- Carries a robot joint motor's rotor, its brake clutch and an encoder ring on the input shaft. Turns at 3,030 rpm, up to 90 °C.
- Datum: the shaft's rear end face; plus toward the lid.
- Shaft: 24.03 mm, from -22 to 0 mm, bore 20 mm.
- Rotor: 42 mm bore, 52 mm outside, from -17 to +1 mm, bonded on from the lid side.
- Clutch parts of 32 mm bore, in order: shim, wave spring of 170 N, washer, brake star at 9.5 to 11.5 mm, washer, 32 x 1.5 retaining ring to DIN 471. The washers must turn with the hub.
- Encoder ring: 32 mm bore, 14.2 to 17.6 mm, held by a set screw. Its disc, from 17.6 to 19.1 mm, has a 19.6 mm bore and reaches over the tube's bearing.
- A 17 mm cable tube runs through, steadied by a 6803 bearing (26 mm outside, 5 wide) near the lid end.
- Room: a bearing plate ends at -23 mm.
- 12,000 a year.

The hub spins 101 times faster than the joint, so its inertia counts. It is turned from 7075, at about a third of steel's weight.

Aluminium grows faster than the shaft. From 20 to 90 °C a 24 mm bore gains 24 × 11e-6 × 70 = 0.018 mm, and the 0.03 mm press fit stays tight. A 2 mm rib inside stops on the shaft's end and sets the height.

Outside, the diameters fall toward the lid so that everything slides on from there. A 45.6 mm shoulder stops the rotor, the 42 mm seat ends in a step that carries the clutch's shim, and a 32 mm neck takes the rest. The groove is 1.6 mm wide for the 1.5 mm ring.

Two flats, 30 mm apart, drive the washers and give the set screw a face. The bearing's pocket lies inside the neck, with 2 mm of wall left at the flats. At 90 °C the pocket outgrows the bearing by 26 × 11e-6 × 70 = 0.020 mm and the 0.012 mm press is lost, so the encoder ring's disc keeps the bearing in.

The model, in build123d:

```python
"""Large rotor hub. Two flats drive the clutch washers and take the encoder ring's set screw.

Z points to the lid, and the shaft's rear end face lies at z = 3.
"""

from types import SimpleNamespace
from build123d import *

LEAD_IN, EDGE = 0.5, 0.3
BEARING_PRESS = 0.006
SLIP = 0.025
BOARD_T = 1.6
MOUNT_T = 2
BOARD_STANDOFF = 10
LID_STANDOFF = 20
STAR_T = 2
SPRING_GAP = 1.2
CLUTCH_WASHER_T = 1
SHIM_T = 1.3  # under the clutch spring: chosen from 1 to 1.6 after running in, by the slip torque; 0.1 changes that by a tenth
SNAP_PLAY = 0.1  # DIN 471: a groove is this much wider than its ring
YOKE, HUB_STOP = 1.8, 2  # the rotor's steel under its magnets, and the rib in the hub that stops on the shaft's end
SHAFT_STEP = 0.5
REGISTER_GROOVE_W = 1.4
REGISTER_GROOVE = 0.75
REGISTER_LAND = 0.8
RING_T = 1.5
RING_GAP = 1.4
RING_HUB_H = 3.4
PIN_HEAD = 2.5
PIN_ROOT = 0.5
PIN_SPRING = SimpleNamespace(wire=0.3, outer=3, coils=18, free=20, fitted=11.5)
SPRING_BORE_L = 9
LID_WALL = 2.2
RECESS_DEPTH = 4.7


def joint_size(**sizes):
    """The sizes of one joint module, with the heights that follow from stacking its parts."""
    s = SimpleNamespace(**sizes)
    s.z_spline = s.z_gear + s.spline_h
    s.z_back = s.z_gear + s.gear_length
    s.z_seat = s.z_back + s.plate_t
    s.z_front_bearing = s.z_gear + s.pilot_h - s.bearing_w
    s.z_front_seal = s.z_front_bearing - SPRING_GAP - EDGE - s.seal_w
    s.z_register_seal = s.z_gear + s.pilot_h - REGISTER_LAND - REGISTER_GROOVE_W / 2
    s.z_cam = s.z_gear + s.pilot_h + 0.5
    s.z_rear_seal = s.z_seat - 1.2 - s.seal_w
    s.z_rear_bearing = s.z_rear_seal - EDGE - s.bearing_w
    s.z_stator = s.z_seat + 1
    s.z_stack = s.z_stator + s.winding
    s.z_shoulder = s.z_stack + s.stack
    s.z_rotor, s.z_rotor_end = s.z_stack - 1, s.z_shoulder + 1
    s.z_sleeve = s.z_shoulder + 1.2
    s.z_winding = s.z_shoulder + s.winding
    s.z_star = s.z_winding + 3.5
    s.z_clutch = s.z_star - CLUTCH_WASHER_T - SPRING_GAP
    s.z_shim = s.z_clutch - SHIM_T
    s.z_snap = s.z_star + STAR_T + CLUTCH_WASHER_T
    s.z_pin = s.z_star - 0.5 - PIN_HEAD
    s.z_pin_boss = s.z_pin - PIN_ROOT
    s.z_spring = s.z_pin - s.pin_shank + SPRING_BORE_L - PIN_SPRING.fitted
    s.pin_bore_l = s.z_pin_boss - s.z_spring + 0.9  # to the drill's point, in whose cone the spring stands
    s.z_mount = s.z_star + 9
    s.z_head = s.z_mount + MOUNT_T
    s.z_motor_ring = s.z_head - RING_GAP - RING_T
    s.z_hub_end = s.z_motor_ring - EDGE
    s.z_tube_bearing = s.z_hub_end - s.tube_bearing.bearing_w
    s.z_output_ring = s.z_head + BOARD_T + RING_GAP + RING_T
    s.z_tube_end = s.z_output_ring + RING_HUB_H
    s.z_board = s.z_head + BOARD_STANDOFF
    s.z_lid_boss = s.z_board + BOARD_T + LID_STANDOFF
    s.z_lid_screw = s.z_lid_boss + LID_WALL
    s.z_lid_edge = s.z_lid_screw + RECESS_DEPTH
    s.rim = Plane(Pos(0, 0, s.z_rim) * Rot(0, -s.rim_slope, 0))
    s.gear_angles = [(k + 0.5) * 360 / s.gear_screws for k in range(s.gear_screws)]
    s.output_angles = [(k + 0.5) * 360 / s.output_screws for k in range(s.output_screws)]
    s.star_r, s.hub_flat = s.pin_r - 2, s.clutch_r - s.snap_depth - 0.15
    s.register_seal_bore, s.brim_seal_bore = 2 * (s.register_r - REGISTER_GROOVE), 2 * (s.spline_r + 2)
    return s


LARGE = joint_size(
    name="Large", r=58, seam=72, z_mouth=-65, z_rim=39, rim_slope=17, blend=6,
    lid_taper=1.5, lid_round=6, post_r=50.5, post_angles=(45, 135, 225, 315),
    # size 25 strain wave gear with its crossed roller bearing
    z_gear=-58, gear_length=34, gear_r=55, spline_r=42.5, spline_h=15, teeth_r=31.8, register_r=32.5, brim_t=3, cam_h=9, roller=3.5,
    screw=4, gear_screws=12, gear_circle=51, gear_screw_l=30, gear_thread=8.5, output_screws=16, output_circle=35.5, output_screw_l=16, output_grip=9, counterbore=7.5,
    # shaft, 6805 bearings and seals
    z_face=-71.5, pilot_h=4.5, plate_t=4, shaft_r=12.5, bearing="6805", bearing_r=18.5, inner_ring_r=14.4, bearing_w=7, seal_r=16, seal_w=4, tube_r=8.5, tube_bore_r=7,
    shaft_bore_r=10, tube_bearing=SimpleNamespace(shaft_r=8.5, inner_ring_r=9.95, bearing_r=13, bearing_w=5),
    # motor, brake and wire ways
    stator_r=42.5, rotor_r=26, hub_r=21, stack=16, winding=6, clutch_r=16, washer_r=23.5, pin_r=48.5, star_ring=19.5, star_root=4.5, star_round=15,
    pin_d=7, pin_shank=18, pin_head_d=11,  # stopped at full speed, the star strikes with 2 kN
    room_r=54.5, post_web=3, mount_r=54.5, board_r=53.5, way_r=50.8, notch_r=42, window=(24, -12, 32),
    # The clutch spring gives 170 N, and is shimmed to slip at 1.35 Nm: 136 Nm on the joint, or 195 when the arm drives the gear, which bears 369 for a moment.
    # DIN 471 ring, DIN 988 shim; 170 N of preload outweigh the gear's 120 N of thrust
    snap_t=1.5, snap_depth=0.85, shim_r=22.5, clutch_spring_r=20.8, clutch_sheet=0.6, clutch_free=2.15, preload_sheet=0.7,
    rated=120, peak=150)
LARGE.pin_angle, LARGE.head_angle, LARGE.lead_angle = 180, 90, 208
LARGE.plugs = {"J1": (-22, 0), "J2": (27, 0), "J3": (-5, -24), "J4": (-36, 16), "J5": (17, 29)}
LARGE.leads = {"J1": 34, "J2": 66, "J3": 38, "J4": 32, "J5": 40}
ON_BASE = (Align.CENTER, Align.CENTER, Align.MIN)


def outline(corners, plane=Plane.XY):
    """A polygon. A corner is (u, v), (u, v, chamfer) or (u, v, 0, radius)."""
    with BuildSketch(plane) as sketch:
        Polygon(*[c[:2] for c in corners], align=None)
        for c in (c for c in corners if len(c) > 2):
            corner = sketch.vertices().sort_by_distance((*c[:2], 0))[0]
            chamfer(corner, c[2]) if c[2] else fillet(corner, c[3])
    return sketch.sketch


def section(*corners):
    """Half the section of a round piece: corners are (radius, z)."""
    return outline(corners, Plane.XZ)


def snap_groove(s):
    """The clutch spring holds the ring against the upper flank."""
    return s.z_snap - SNAP_PLAY, s.z_snap + s.snap_t


def rotor_hub_section(s):
    """It stops on the shaft's end face. The rotor slides on from the lid side, down to a shoulder under its yoke."""
    bore, seat, clutch, bearing = s.shaft_r - SHAFT_STEP, s.hub_r - SLIP, s.clutch_r - SLIP, s.tube_bearing.bearing_r - BEARING_PRESS
    groove, (low, high), stop = s.clutch_r - s.snap_depth, snap_groove(s), s.z_shoulder + HUB_STOP
    step = [(seat, s.z_shim, EDGE), (clutch, s.z_shim)] if s is LARGE else []
    return section((bore, s.z_stator, EDGE), (s.hub_r + YOKE, s.z_stator, LEAD_IN), (s.hub_r + YOKE, s.z_rotor), (seat, s.z_rotor), *step,
                   (clutch, low), (groove, low), (groove, high), (clutch, high), (clutch, s.z_hub_end, EDGE), (bearing, s.z_hub_end, EDGE), (bearing, s.z_tube_bearing),
                   (bore, s.z_tube_bearing), (bore, stop), (s.shaft_bore_r, stop), (s.shaft_bore_r, s.z_shoulder), (bore, s.z_shoulder))


s = LARGE

with BuildPart() as part:
    revolve(rotor_hub_section(s), Axis.Z)
    with Locations((0, 0, s.z_clutch)), PolarLocations(s.hub_flat + 1, 2):
        Box(2, 2 * s.clutch_r, s.z_hub_end - s.z_clutch, align=ON_BASE, mode=Mode.SUBTRACT)

result = part.part
```
